A small disc brake needs its pressing lever. The disc lies level, 300 mm across and 5 mm thick. I measure outward from its axis and upward from its mid-plane. The lever works above the disc and pushes a 32 mm round pad down at radius 131. The pad has an M6 stud, and its back is at height 10.5 when shut. A fixed 10 mm pin stands at radius 166, height 23. From below, a spring plunger lifts the lever's outer end at radius 228 with 1,400 N, and air draws it back to release the pad by 1 mm. At the pin the lever passes through a slot 13 mm wide with its floor at height 7. Above, the space is open. Output is 40 machines a year, one lever each.

Plunger and pad sit on opposite sides of the pin, so a straight rocker is enough. The arms of 62 and 35 mm raise 1,400 N to 2,480 N at the pad.

Its underside is one straight edge at height 10.5, which serves as both the pad's seat and the plunger's contact. That leaves 3.5 mm above the slot's floor. When the pad lifts 1 mm the plunger end drops only 1.8 mm, so nothing touches.

Bending peaks at the pin, with 1,400 × 62 = 86.8 N m, and there the hole takes material away. The upper edge therefore rises from 18 mm of depth at the ends to about 27 mm over the pin. In 12 mm plate this gives 66 MPa at the lower edge, well within S355.

The outline is laser-cut, the pivot hole reamed to 10.1 mm, and the pad's blind M6 thread tapped into the lower edge.

CAD program (CadQuery, mm):

```python
"""Elbow brake lever, drawn lying flat: x runs outward from the disc's axis, y upward from its mid-plane, z through the plate."""

import math
import cadquery as cq

PITCH = {5: 0.8, 6: 1, 8: 1.25, 10: 1.5, 12: 1.75, 20: 2.5, 24: 3}  # ISO coarse threads
DISC_T = 5
ELBOW_DISC_T = DISC_T
PAD_D = 32
PAD_T = 8
PAD_TAP = 10
LEVER_T = 12
LEVER_HOLE = 10.1
JAW_OUT = 248
JAW_PAD = 131
JAW_PIVOT = (166, 23)
JAW_TOP = 36


def tan(degrees):
    return math.tan(math.radians(degrees))


def tapped(d, depth, pitch=None):
    """A blind tapped hole that runs down from z = 0, drilled three pitches deeper."""
    pitch = pitch or PITCH[d]
    core, floor = round(d - pitch + 0.01, 1) / 2, depth + 3 * pitch
    return turned([(0, 0), (d / 2, 0), (d / 2, -depth), (core, -depth), (core, -floor), (0, -floor - core / tan(59))])


def turned(profile):
    """The solid that a half section of (radius, z) points sweeps about Z."""
    return cq.Workplane("XZ").polyline(profile).close().revolve(360, (0, 0, 0), (0, 1, 0))


ELBOW_LEVER_SEAT = ELBOW_DISC_T / 2 + PAD_T

seat, toe = ELBOW_LEVER_SEAT, JAW_PAD - PAD_D / 2
corners = [(toe, seat, 2), (JAW_OUT, seat, 2), (JAW_OUT, seat + 18, 6), (JAW_PIVOT[0], JAW_TOP + 2, 40), (toe, seat + 18, 6)]
lever = (
    cq.Workplane("XY")
    .polyline([c[:2] for c in corners])
    .close()
    .moveTo(*JAW_PIVOT)
    .circle(LEVER_HOLE / 2)
    .extrude(LEVER_T)
)
for x, y, radius in corners:
    lever = lever.edges(cq.selectors.NearestToPointSelector((x, y, LEVER_T / 2))).fillet(radius)

pad_hole = tapped(6, PAD_TAP).rotate((0, 0, 0), (1, 0, 0), 90).translate((JAW_PAD, seat, LEVER_T / 2))

result = lever.cut(pad_hole)
```
